Around each break of an 80 A, 400 V contactor, something must hold three steel arc plates, shield the plastic chamber from the arc and send the hot gas down instead of toward the operator. Distances run outward from the middle of the moving bridge, and heights from the chamber floor. The chamber is 20.4 mm wide, between ribs ending at 12.3 mm and a wall at 30.5 mm, under a lid at 21.2 mm; gas outlets open in its floor on both sides of the bar from 26.3 to 30.5 mm. The plates are 17 mm wide and 1 mm thick, reach from 12.6 to 25 mm and lie at heights of 7.5, 10.5 and 13.5 mm. A fixed bar 12 mm wide runs through at 2 to 5 mm, and the 10 mm wide bridge moves above it up to 17 mm; six breaks in each contactor make 600,000 a year.

The arc burns within millimetres of this part, and polyamide would melt there. It is therefore a glass-filled thermoset, which doesn't melt, moulded in one pull along the bar.

The shape is a tunnel open below, so it drops over the fixed bar from above. It is 20 mm wide and 21 mm high, which leaves 0.2 mm under the lid. Inside it is about 14.5 mm wide, enough for the 10 mm bridge, and its ceiling at 19 mm clears the raised bridge by 2 mm.

The side walls are 2.7 mm thick to hold grooves 1.4 mm deep for the three plates. The grooves open toward the bridge and end at 25.1 mm, so the plates slide in to a stop. The ribs of the chamber then keep them from coming back out.

The walls end at 26.3 mm, where the gas outlets begin, but the roof runs on to 30.1 mm. Gas leaving the plates meets that roof and the chamber's end wall and has to turn down.

The model, in build123d:

```python
"""Arc chute. The chamber floor lies at z = 83 (DECK), and y runs outward from the middle of the bridge."""

from build123d import *

DRAFT = 0.6
DECK = 83
CHAMBER = 10.2
END_Y = 30.5
CHUTE_Y, CHUTE_WALL, CHUTE_TOP = (12.5, 26.3), 2.7, 104
ARC_T = 1
ARC_W = 17
ARC_Y = (12.6, 25)
ARC_Z = (90.5, 93.5, 96.5)


def pm(half, about=0):
    return about - half, about + half


class Block(BasePartObject):
    """A moulded wall, rib or pocket. It narrows by the draft from the first to the second value along the pull."""

    def __init__(self, x, y, z, pull="z", r=0, mode=Mode.ADD):
        plane, u, v, span = {"x": (Plane.YZ, y, z, x), "y": (Plane.ZX, z, x, y), "z": (Plane.XY, x, y, z)}[pull]
        root = Face.make_rect(abs(u[1] - u[0]), abs(v[1] - v[0]))
        root = root.fillet_2d(r, root.vertices()) if r else root
        solid = Solid.extrude_taper(root, (0, 0, abs(span[1] - span[0])), DRAFT)
        place = Location((sum(u) / 2, sum(v) / 2, span[0]), (0 if span[1] > span[0] else 180, 0, 0))
        super().__init__(plane.location * place * solid, mode=mode)


def chute_room():
    """The tunnel over a break, and the grooves of the arc plates."""
    grooves = [Block(pm(ARC_W / 2 + 0.2), (CHUTE_Y[0], ARC_Y[1] + 0.1), pm(ARC_T / 2 + 0.18, z + ARC_T / 2), "y", mode=Mode.PRIVATE) for z in ARC_Z]
    return [Block(pm(CHAMBER - 0.2 - CHUTE_WALL), CHUTE_Y, (DECK - 1, CHUTE_TOP - 2), "y", mode=Mode.PRIVATE), *grooves]


with BuildPart() as chute:
    Block(pm(CHAMBER - 0.2), CHUTE_Y, (DECK, CHUTE_TOP), "y")
    Block(pm(CHAMBER - 0.2), (CHUTE_Y[0], END_Y - 0.4), (CHUTE_TOP - 2, CHUTE_TOP), "y")  # its roof turns the gas down into the vents
    add(chute_room(), mode=Mode.SUBTRACT)

result = chute.part
```
